Facing sheet for the front and the back of a lightweight baggage door, bonded to an 18 mm foam core.

- An edge channel takes the panel. Inside it measures 613.8 × 359.8 mm with R72.9 corners, and it covers about 15 mm of each face. Leave some room for sealant.
- Two latch bodies pass through, 172 mm left and right of the panel's centre and 141.5 mm below it. Each is 19 mm round with two flats 16 mm apart, the flats turned 45 degrees anticlockwise from upright, seen from outside. The holes must keep them from spinning.
- Bags press on the panel with 200 N over a span of 360 mm.
- One face sees rain and sun, the other rubbing baggage.
- The door is lifted by hand, so mass counts.
- Two a door, 40,000 a year.

In a sandwich the skins carry the bending as pull and push, so they can be thin. 200 N at mid-span gives 200 × 360/4 = 18,000 N·mm. If a strip only 100 mm wide carried it, 0.5 mm skins 18.5 mm apart would see 18,000/(18.5 × 50) = 19 MPa. Half a millimetre of 3003-H14 aluminium is enough, and weighs about 0.3 kg.

The outline is 612.8 × 358.8 mm with R72.4 corners, 0.5 mm inside the channel all round. The latch holes are 19.3 mm across with flats 16.3 mm apart, so a body has 0.3 mm of play but can't turn. They stay 28 mm from the edge.

Both skins lie the same way up, so one blank serves front and back. At 40,000 a year it is blanked from coil with its holes, then painted.

CAD program (CadQuery, mm):

```python
"""Skin."""

import cadquery as cq

CUTOUT_W, CUTOUT_H, CUTOUT_FIT = 635, 381, 2  # standard 25 x 15 in cut-out in the vehicle's wall, and the door frame's clearance in it on each side
CUTOUT_R = 83.5
CORNER_X, CORNER_Y = CUTOUT_W / 2 - CUTOUT_R, CUTOUT_H / 2 - CUTOUT_R
WALL = 1.5
WEB_R = CUTOUT_R - CUTOUT_FIT
SILL_R = WEB_R - WALL
SKIN_T = 0.5
CURL_R = 1.6
LEAF_T = 1.2
GAP = 2 * (CURL_R + LEAF_T)  # the folded hinge sets the gap all round
TRIM_R = SILL_R - GAP
PANEL_R = TRIM_R - WALL - 0.5  # the channel centres the panel, on a bed of sealant
LATCH_X = 172
LATCH_Y = -141.5
BODY_D = 19
BODY_FLATS = 16
FLATS_ANGLE = 45  # anticlockwise from upright, seen from outside, as on the latch bodies
HOLE_PLAY = 0.3
LATCHES = [(-LATCH_X, LATCH_Y), (LATCH_X, LATCH_Y)]


def double_d(play):
    flats = (
        cq.Workplane("XY")
        .rect(BODY_FLATS + play, 2 * BODY_D)
        .extrude(SKIN_T)
        .rotate((0, 0, 0), (0, 0, 1), FLATS_ANGLE)
    )
    return cq.Workplane("XY").circle((BODY_D + play) / 2).extrude(SKIN_T).intersect(flats)


PANEL = (2 * (CORNER_X + PANEL_R), 2 * (CORNER_Y + PANEL_R), PANEL_R)

skin = (
    cq.Workplane("XY")
    .rect(PANEL[0], PANEL[1])
    .extrude(SKIN_T)
    .edges("|Z")
    .fillet(PANEL[2])
)
for x, y in LATCHES:
    skin = skin.cut(double_d(HOLE_PLAY).translate((x, y, 0)))

result = skin
```
